Two uprights of a treadmill stand are tied together low down by a steel bar, 40 mm high and 20 mm deep. You design the piece, welded to each upright's inner flank, that receives the bar from behind. Datum is the M8 bolt that runs front to back through the bar's mid-height, 26 mm from the flank; the bar ends 4 mm short of the flank.

The deck sets the spacing of the uprights, so the bolt needs 2 mm of sideways freedom either way before it is tightened. The bar must not turn or tilt in its seat, since it keeps the uprights square. A support strut can load the bar with 930 N, 45 mm from the left flank. The strut's return spring also needs a steel edge to rest against, 20 to 25 mm below the bolt and a few millimetres ahead of the bar's rear face. 60,000 pieces a year, painted with the uprights.

A flat tab would leave the bar's squareness to bolt friction. I use a channel in 3 mm steel whose two legs lie above and below the bar. The inside is 40.6 mm wide, so the bar enters with 0.3 mm a side.

The legs reach 16 mm along the bar's 20 mm depth. The last 4 mm of the bar stay proud, so the bolt pulls it firmly against the web. The lower leg's free edge, about 23 mm below the bolt, gives the spring its rest.

The channel is 52 mm long with the bolt at its middle. A 9 mm slot with 4 mm between its end centres gives the 2 mm of freedom each way. At the weld, 930 x 45 = 42 Nm on a section modulus of about 535 mm³ makes 78 MPa, fine for S235. A progressive die makes it, located by a 5 mm pilot hole, and the same piece fits both uprights.

The model, in FreeCAD:

```python
"""Bar lug. Its legs hold the bar square to the upright, and its slot takes up the width of the deck.

Drawn lying on its web. The origin is on the bolt's axis, at the web's front face;
z runs back along the bolt, x is vertical, and y runs from the flank toward the other upright.
"""

import FreeCAD as App
import Part
from FreeCAD import Vector

corner = 2.5
rail_h = 40
thin_t = 3
upright_x = 282
oval_w = 40
bar_bolt_x = 236
lug_gap, lug_deep, lug_slot, lug_pilot = rail_h + 0.6, 19, (4, 9), (17, 5)  # the channels that hold the bar

lug_cheek = upright_x - oval_w / 2 - bar_bolt_x  # half the length of a leg


def rounded_block(width, z, height, radius):
    """A block along y, centred on x and y, with its two long bottom edges rounded."""
    block = Part.makeBox(width, 2 * lug_cheek, height, Vector(-width / 2, -lug_cheek, z))
    edges = [
        e for e in block.Edges
        if abs(e.CenterOfMass.z - z) < 1e-6 and abs(e.CenterOfMass.y) < 1e-6
    ]
    return block.makeFillet(radius, edges)


# A U section standing on its web
channel = rounded_block(lug_gap + 2 * thin_t, 0, lug_deep, corner + thin_t)
gap = rounded_block(lug_gap, thin_t, lug_deep - thin_t, corner)

# The slot and the pilot hole go through the web
r = lug_slot[1] / 2
h = lug_slot[0] / 2
slot_wire = Part.Wire([
    Part.Arc(Vector(r, h, 0), Vector(0, h + r, 0), Vector(-r, h, 0)).toShape(),
    Part.LineSegment(Vector(-r, h, 0), Vector(-r, -h, 0)).toShape(),
    Part.Arc(Vector(-r, -h, 0), Vector(0, -h - r, 0), Vector(r, -h, 0)).toShape(),
    Part.LineSegment(Vector(r, -h, 0), Vector(r, h, 0)).toShape(),
])
slot = Part.Face(slot_wire).extrude(Vector(0, 0, thin_t))
pilot = Part.makeCylinder(lug_pilot[1] / 2, thin_t, Vector(0, lug_pilot[0], 0))

result = channel.cut(gap).cut(slot).cut(pilot).removeSplitter()
Part.show(result)
```
